This part closes the electronics opening on top of a drone's hub and shows the pilot which side is the nose.

The datum is the hub's centre on the upper face of the top plate, with the nose toward −y.
- The opening is 160 × 172 mm (x × y), with its corners cut off by 32 mm.
- Electronics stand up to 30 mm above the plate within the central 80 mm square, and up to 20 mm elsewhere over the opening.
- The plate has six M3 threads: at (±102.5, ±56), (15, 102.5) and (0, −102.5).
- Aerial holes 133 and 155 mm from the centre must stay free.
- It must fit one way round only.
- It lives outdoors. Sun may heat it to 60 °C, against 20 °C at assembly.
- Yearly need: 200.

Sun and the nose mark settle most of this part. I mould it in black ASA, which keeps its strength in sunlight.

The body is an octagon, 194 mm across, with 23 mm walls under a hipped roof that rises to 37 mm. A 90 mm flat on top gives 35 mm of height inside, where the tallest electronics stand. Walls are 1.8 mm with 1.5° of draft, and nothing undercuts, so a two-part mould without slides is enough.

Six tabs, 2 mm thick, reach out to the threads. The rear one stands 15 mm off centre, so on a cover put on backwards the front and rear holes miss their threads by 15 mm. With all side tabs at y = ±56 mm, the four side holes would still meet theirs, and the cover could be screwed down with its arrow toward the tail. So the two tabs at x = +102.5 mm stand at y = ±41 mm, and backwards these four holes miss by 15 mm too. One side's holes are then 82 mm apart and the other's 112 mm. Were both pairs equally far apart, a backwards cover slid along until they met would take all four side screws. As it is, a backwards cover slid 15 mm aside can catch two threads at most, and four screws are left over.

The plate has to follow: I ask its designer to move the two threads at x = +102.5 mm from y = ±56 to y = ±41 mm. On a plate with the threads where the brief has them, these two holes miss by 15 mm, so cover and plate must change together. All six holes are 4 mm for M3 screws, which leaves 0.5 mm all round. The farthest hole is 117 mm from the centre and moves about 117 × 95·10⁻⁶ × 40 = 0.44 mm when the cover heats up.

An arrow, sunk 0.5 mm into the front slope, points to the nose. It can't peel off as a label would.

CAD program (FreeCAD, mm):

```python
"""Cover."""

import math

import FreeCAD as App
import Part
from FreeCAD import Vector

COVER_W, COVER_CUT, COVER_WALL_H, COVER_H, COVER_FLAT, COVER_R = 194, 36, 23, 37, 90, 2
COVER_T, COVER_DRAFT = 1.8, 1.5
COVER_TAB_AT, COVER_TAB_Y, COVER_TAB_W, COVER_TAB_T, COVER_TAB_R = 102.5, 56, 9, 2, 0.8
COVER_KEY = 15  # the rear tab stands aside, and the two at +x stand so much nearer the middle; on a cover put on backwards, no hole meets its thread
COVER_TABS = [(sx * COVER_TAB_AT, sy * y, 90 - sx * 90) for sx, y in ((1, COVER_TAB_Y - COVER_KEY), (-1, COVER_TAB_Y)) for sy in (1, -1)] + [(COVER_KEY, COVER_TAB_AT, 90), (0, -COVER_TAB_AT, -90)]
COVER_HOLE = 4  # wide, for the moulding's shrinkage and its growth in the sun
ARROW_AT, ARROW_W, ARROW_L, ARROW_DEPTH = 18, 16, 18, 0.5


def octagon(inset, z):
    """The corners of the plan, so much smaller all round."""
    a = COVER_W / 2 - inset
    b = a - (COVER_CUT - inset * (2 - 2**0.5))
    return [Vector(x, y, z) for x, y in ((a, -b), (a, b), (b, a), (-b, a), (-a, b), (-a, -b), (-b, -a), (b, -a))]


def square(width, z):
    h = width / 2
    return Part.makePolygon([Vector(x, y, z) for x, y in ((-h, -h), (h, -h), (h, h), (-h, h), (-h, -h))])


def cover_body(inset):
    """An octagon under a hipped roof, so much smaller all round."""
    eaves = COVER_FLAT + (COVER_W - COVER_FLAT) * COVER_H / (COVER_H - COVER_WALL_H)
    low = octagon(inset, 0)
    high = octagon(inset + COVER_H * math.tan(math.radians(COVER_DRAFT)), COVER_H)
    outlines = [low[::-1], high] + [[low[i - 1], low[i], high[i], high[i - 1]] for i in range(len(low))]
    faces = [Part.Face(Part.makePolygon(points + points[:1])) for points in outlines]
    walls = Part.makeSolid(Part.makeShell(faces))
    roof = Part.makeLoft([square(eaves, -inset), square(COVER_FLAT, COVER_H - inset)], True, True)
    body = walls.common(roof)
    return body.makeFillet(COVER_R - inset / 2, [e for e in body.Edges if e.CenterOfMass.z > 1])


outside, room = cover_body(0), cover_body(COVER_T)
slope = math.degrees(math.atan2(COVER_H - COVER_WALL_H, (COVER_W - COVER_FLAT) / 2))

r = COVER_TAB_W / 2
sides = Part.makePolygon([Vector(0, r, 0), Vector(-COVER_TAB_W, r, 0), Vector(-COVER_TAB_W, -r, 0), Vector(0, -r, 0)])
end = Part.Arc(Vector(0, -r, 0), Vector(r, 0, 0), Vector(0, r, 0)).toShape()
tab = Part.Face(Part.Wire(sides.Edges + [end])).extrude(Vector(0, 0, COVER_TAB_T))
tab = tab.cut(Part.makeCylinder(COVER_HOLE / 2, COVER_TAB_T))
tabs = [tab.transformed(App.Placement(Vector(x, y, 0), App.Rotation(Vector(0, 0, 1), a)).toMatrix()) for x, y, a in COVER_TABS]

cover = outside.fuse(tabs).removeSplitter()
roots = [e for e in cover.Edges if 0.1 < e.CenterOfMass.z < COVER_TAB_T + 0.1]
cover = cover.makeFillet(COVER_TAB_R, [e for e in roots if max(abs(e.CenterOfMass.x), abs(e.CenterOfMass.y)) <= COVER_W / 2])
cover = cover.cut(room)

# The sunk arrow tells the pilot which side is the nose.
arrow = Part.Face(Part.makePolygon([
    Vector(ARROW_W / 2, -ARROW_AT, 0),
    Vector(-ARROW_W / 2, -ARROW_AT, 0),
    Vector(0, -ARROW_AT - ARROW_L, 0),
    Vector(ARROW_W / 2, -ARROW_AT, 0),
]))
arrow.Placement = App.Placement(Vector(0, -COVER_FLAT / 2, COVER_H - ARROW_DEPTH), App.Rotation(Vector(1, 0, 0), slope))
cover = cover.cut(arrow.extrude(Vector(0, 0, 2 * ARROW_DEPTH)))

result = cover
Part.show(result)
```
